Service staff need a handling notice on top of a black PC-ABS battery module, with a printed area of at least 50 x 22 mm that stays legible and stuck for years in warm moving air. From the module's rear end and centreline, the flat field runs to ±23 mm across and to 365 forward, and another label fills it up to 75; the module slides into a bay with about 0.5 mm above it, so the notice must not stand up or peel. The yearly need is 50,000.

Half a millimetre of headroom rules out anything thick, and paper would scuff as the module slides. I use white polyester film, 0.1 mm thick with its adhesive, cut on a steel-rule die.

The label is 59 x 28 mm. That leaves a border of 4.5 mm at the ends and 3 mm above and below the smallest printed area, so print and cut may wander a little. It fits easily in the free part of the field. The corners have a 1 mm radius, since a sharp corner is the first place to lift.

CAD program (OpenSCAD, mm):

```openscad
// Notice label. The origin is the middle of its adhesive face, not the module's rear end.

$fn = 96;

label_t = 0.1;
notice_label = [59, 28, 1];  // length, width, corner radius

module make_pad(length, width, r, t) {
    linear_extrude(t)
        offset(r)
            square([length - 2 * r, width - 2 * r], center = true);
}

make_pad(notice_label[0], notice_label[1], notice_label[2], label_t);
```
